Please design the rear half of a toy robot's left upper arm. It closes against a front half on a flat seam.

Datum: the shoulder pivot, in the seam plane. A hub's round tongue, 20.4 mm across and 6 mm thick, sits centred on the seam. The arm spreads on it from 3° inward of hanging to 93° outward, and the tongue's 17 mm stem points to the body. The front half sends a 4.2 mm post through the tongue and takes a 2.2 mm screw from behind. An O-ring squeezed between front half and tongue presses the tongue on the rear half, and so holds the arm out.

The elbow lies 15.6 mm outward and 33 mm down, its axis leaning 14° outward. There the forearm's 20 mm neck enters to 3 mm above that point. A 13 mm peg goes on through a 2 mm land, and a 17 mm flange sits above it. An O-ring of 1 mm cord in the peg's groove is squeezed by a fifth in the land's bore, and holds the forearm where it is turned.

The hub swings in the body with the arm, 94° forward and 96° back. The yoke leaves 12.5 mm round the swing's axis above and behind, at its closest. A child may push the fist with 20 N, 95 mm from the pivot. 100,000 a year.

A small shell with a good face and screw bosses suits injection-moulded ABS, with 2 mm walls and everything drawn square to the seam.

Above the pivot the outline stays within about 10 mm of it, so the arm turns under the yoke without catching. The seam edge is cut back 3 mm round the tongue, half its thickness. The cut opens toward the body and the top, where the stem travels as the arm rises. A 7.2 mm boss at the pivot meets the front half's post, and the screw head sinks in a 4.8 mm well with a 1.6 mm floor.

A second screw sits 9 mm outward and 18 mm down, between shoulder and elbow, so the seam stays shut when the fist is pushed. At the elbow the shell forms half of the 20.5 mm socket and half of the 2 mm land, bored 13.2 mm, which holds the forearm's flange. Between shoulder and elbow a rebate along the seam takes the front half's lip.

CAD program (CadQuery, mm):

```python
"""Left upper arm back, as it lies in its mould: the seam on XY, the skin toward +Z, Y upward.

The right arm's back is built first, at +X, and then mirrored. In the result the shoulder pivot lies at (-41, 203, 0), and outward is -X.
"""

import math
import cadquery as cq

WALL = 2
DEEP = 34  # deeper than any shell
DRAFT = 0.7  # degrees, on ribs
LEAN = 2.5  # degrees, on the skin at the seam
RIDGE = 0.4  # how far a character line stands out
ARM_RIDGE = 1.35
FINE_W, FINE_DEEP = 0.5, 0.25  # the fine line round the cuff
LIP_IN, LIP_HIGH, LIP_PLAY = 1.05, 1, 0.1  # the stepped seam
PLAY = 0.2
CLEAR_D, WELL_D, WELL_BOSS_D, WELL_FLOOR = 2.4, 4.8, 7.2, 1.6
SHOULDER_X, SHOULDER_Z = 41, 203
TONGUE_R = 10.2
TONGUE_T = 6
ARM_SCREW = (50, 185)
CUFF_LINE = [(43, 176.5), (52, 176), (62, 176.5)]
ELBOW = (56.6, 170)
ELBOW_TILT = 14
ELBOW_NECK_R = 10
ELBOW_PEG_R = 6.5
ELBOW_SEAT = 3
UPPER_ARM = [
    (169.6, 43.5, 66.5, 55, 11, 11, 2.3, 2.3),
    (171, 41.7, 68.2, 55, 12.5, 12.5, 2.3, 2.3),
    (174, 40.8, 68.6, 54.5, 13, 13, 2.3, 2.3),
    (180, 38.8, 65.2, 52, 12.4, 12.4, 2.3, 2.3),
    (192, 34.8, 57.8, 46, 11.2, 11.2, 2.3, 2.3),
    (203, 31.3, 51.1, 41, 9.8, 9.8, 2.2, 2.2),
    (208, 32.5, 49.2, 41, 8.6, 8.6, 2.2, 2.2),
    (211.4, 36, 46, 41, 6, 6, 2.1, 2.1),
    (212.7, 39, 43, 41, 3, 3, 2, 2),
]
SECTIONS = 8  # steps of the loft between two rows


def handles(values, steps):
    """Bezier handles of the curve that passes through the values and never overshoots them, four for each step."""
    rates = [(b - a) / h for a, b, h in zip(values, values[1:], steps)]
    inner = [3 * (g + h) / ((g + 2 * h) / p + (2 * g + h) / q) if p * q > 1e-12 else 0 for p, q, g, h in zip(rates, rates[1:], steps, steps[1:])]
    slopes = [(3 * rates[0] - inner[0]) / 2, *inner, (3 * rates[-1] - inner[-1]) / 2]
    return [(a, a + p * h / 3, b - q * h / 3, b) for a, b, p, q, h in zip(values, values[1:], slopes, slopes[1:], steps)]


def bezier(span, t):
    """The value at t of the curve with these four handles."""
    a, b, c, d = span
    return a * (1 - t) ** 3 + 3 * t * (1 - t) * (b * (1 - t) + c * t) + d * t ** 3


def row_steps(rows):
    return [math.hypot(b[0] - a[0], max(abs(b[i] - a[i]) for i in (1, 2, 4, 5))) for a, b in zip(rows, rows[1:])]


def inset_rows(rows, inset):
    """The rows of the surface that lies so far under the skin."""
    steps, way, first, last = row_steps(rows), math.copysign(1, inset), rows[0][0], rows[-1][0]
    spans = zip(*[handles(column, steps) for column in zip(*rows)])
    fine = [[bezier(column, k / 60) for column in span] for span in spans for k in range(61)]
    out = []
    for row in rows:
        at = row[0] + inset * (first + last - 2 * row[0]) / (last - first)
        ball = [(r, math.sqrt(max(inset ** 2 - (r[0] - at) ** 2, 0))) for r in fine if abs(r[0] - at) <= abs(inset) + 1e-6]
        low, high, a, b = (sign * max(sign * r[i] + reach for r, reach in ball) for i, sign in ((1, way), (2, -way), (4, -way), (5, -way)))
        crest = low + (high - low) * (row[3] - row[1]) / (row[2] - row[1])
        out.append([at, min(low, crest - 0.5), max(high, crest + 0.5), crest, max(a, 0.8), max(b, 0.8), *row[6:]])
    return out


def section(row, ridge):
    """Bezier points (across, depth) of an arch that stands on the seam; a character line breaks it where ridge, from 0 to 2, says."""
    crest, depth, arcs = row[3], row[5], []
    for foot, fullness in ((row[1], row[6]), (row[2], row[7])):
        k = (8 * 2 ** (-1 / fullness) - 4) / 3
        lean = math.copysign(min(math.tan(math.radians(LEAN)) * k * depth, abs(crest - foot) / 3), crest - foot)
        arcs.append([
            cq.Vector(foot, 0, 0),
            cq.Vector(foot + lean, k * depth, 0),
            cq.Vector(crest + k * (foot + lean - crest), depth, 0),
            cq.Vector(crest, depth, 0),
        ])
    arcs[1].reverse()
    levels, t = [arcs[int(ridge)]], ridge % 1
    for _ in range(3):
        levels.append([a + (b - a) * t for a, b in zip(levels[-1], levels[-1][1:])])
    levels[3][0] = levels[3][0] + cq.Vector(0, 0, RIDGE).cross((levels[2][1] - levels[2][0]).normalized())
    arcs[int(ridge):int(ridge) + 1] = [level[0] for level in levels], [level[-1] for level in levels[::-1]]
    return [arcs[0][0], *[p for arc in arcs for p in arc[1:]]]


def arch(points):
    """The closed outline of an arch, with its foot line on the seam."""
    curves = [cq.Edge.makeBezier(points[i:i + 4]) for i in range(0, len(points) - 1, 3)]
    return cq.Wire.assembleEdges([*curves, cq.Edge.makeLine(points[-1], points[0])])


def hull(rows, inset=0, ridge=ARM_RIDGE):
    """The back of a skin as a solid, lofted smoothly through the arches of its rows."""
    first, last, steps, net = rows[0][0], rows[-1][0], row_steps(rows), []
    for row in inset_rows(rows, inset) if inset else rows:
        tilt = math.tan(math.radians(1)) * (first + last - 2 * row[0]) / (last - first)  # draft on the flat ends
        net.append([(p.x, row[0] + tilt * p.y, p.y) for p in section(row, ridge)])
    rails = [list(zip(*[handles(axis, steps) for axis in zip(*points)])) for points in zip(*net)]

    slabs = []
    for k in range(len(steps)):
        arches = [
            arch([cq.Vector(*[bezier(axis, n / SECTIONS) for axis in rail[k]]) for rail in rails])
            for n in range(SECTIONS + 1)
        ]
        slabs.append(cq.Workplane(obj=cq.Solid.makeLoft(arches)))

    # The skin and the flat ends, closed by a flat face on the seam
    faces = [slabs[0].faces("<Y").val(), slabs[-1].faces(">Y").val()]
    for slab in slabs:
        faces += [face for face in slab.faces("not %PLANE").vals() if face.BoundingBox().zmax > 0.01]
    outline = [edge for face in faces for edge in face.Edges() if edge.BoundingBox().zmax < 0.01]
    faces.append(cq.Face.makeFromWires(cq.Wire.assembleEdges(outline)))
    return cq.Workplane(obj=cq.Solid.makeSolid(cq.Shell.makeShell(faces)))


def cone(at, d, z0):
    """A round boss or hole, d across at z0, that widens by its draft as it rises."""
    long = DEEP - z0
    return cq.Workplane(obj=cq.Solid.makeCone(d / 2, d / 2 + long * math.tan(math.radians(DRAFT)), long, cq.Vector(*at, z0)))


def fine_line(points, rows):
    """A groove that follows a skin."""
    path = cq.Wire.makePolygon([cq.Vector(x, y, 1) for x, y in points]).fillet(1)
    groove = cq.Workplane(obj=path.offset2D(FINE_W / 2)[0]).toPending().extrude(DEEP)
    return groove.cut(hull(rows, FINE_DEEP))


def at_elbow(body):
    return body.rotate((0, 0, 0), (0, 0, 1), ELBOW_TILT).translate((*ELBOW, 0))


def seam(inset):
    """A plate with the outline of the skin in the seam's plane, so far in from its outside, as high as the rebate."""
    plate = hull(UPPER_ARM, inset).faces("<Z").wires().toPending()
    return plate.extrude(1 + LIP_HIGH + 2 * LIP_PLAY, combine=False).translate((0, 0, -1))


def seam_step(gaps):
    """The rebate that takes the other half's tongue; it stops at the gaps (x0, x1, y0, y1)."""
    ring = seam(LIP_IN - LIP_PLAY).cut(seam(WALL + 0.4))
    for x0, x1, y0, y1 in gaps:
        ring = ring.cut(cq.Workplane("XY", origin=(x0, y0, -5)).box(x1 - x0, y1 - y0, 10, centered=False))
    return ring


def well(at, z0=0):
    """The well that a screw's head goes down, with the hole through its floor."""
    hole = cq.Workplane("XY", origin=(*at, z0)).circle(CLEAR_D / 2).extrude(WELL_FLOOR)
    return hole.union(cone(at, WELL_D, z0 + WELL_FLOOR))


pivot = (SHOULDER_X, SHOULDER_Z)

# The slot for the hub's tongue
slot = (
    cq.Workplane("XY", origin=(*pivot, -TONGUE_T / 2))
    .circle(TONGUE_R + 0.3)
    .extrude(TONGUE_T)
    .polyline([(-14, -12.3), (-4, -9.3), (0, -4.5), (14, -1), (14, 14), (-14, 14)])
    .close()
    .extrude(TONGUE_T)
)

# The socket of the elbow, and the wall that it is sunk in
neck, peg = ELBOW_NECK_R + 0.25, ELBOW_PEG_R + PLAY / 2
socket = at_elbow(
    cq.Workplane("XY")
    .polyline([
        (0, -5),
        (neck, -5),
        (neck, ELBOW_SEAT - 0.1),
        (peg, ELBOW_SEAT + 0.05),
        (peg, ELBOW_SEAT + WALL + 1),
        (0, ELBOW_SEAT + WALL + 1),
    ])
    .close()
    .revolve(360, (0, 0, 0), (0, 1, 0))
)
wall_top = ELBOW_SEAT + WALL
elbow_wall = at_elbow(
    cq.Workplane("YZ", origin=(-20, 0, 0))
    .polyline([(-8, 0), (wall_top, 0), (wall_top + DEEP * math.tan(math.radians(DRAFT)), DEEP), (-8, DEEP)])
    .close()
    .extrude(40)
)

cavity = (
    hull(UPPER_ARM, WALL)
    .cut(elbow_wall)
    .cut(cone(pivot, WELL_BOSS_D, 0))
    .cut(cone(ARM_SCREW, WELL_BOSS_D, 0))
)

right_upper_arm_back = (
    hull(UPPER_ARM)
    .cut(fine_line(CUFF_LINE, UPPER_ARM))
    .cut(cavity)
    .cut(seam_step([(30, 75, 160, ELBOW[1] + 9), (20, 75, SHOULDER_Z - 11.5, 220)]))
    .cut(slot)
    .cut(socket)
    .cut(well(pivot, TONGUE_T / 2))
    .cut(well(ARM_SCREW))
)

result = right_upper_arm_back.mirror("YZ")
```
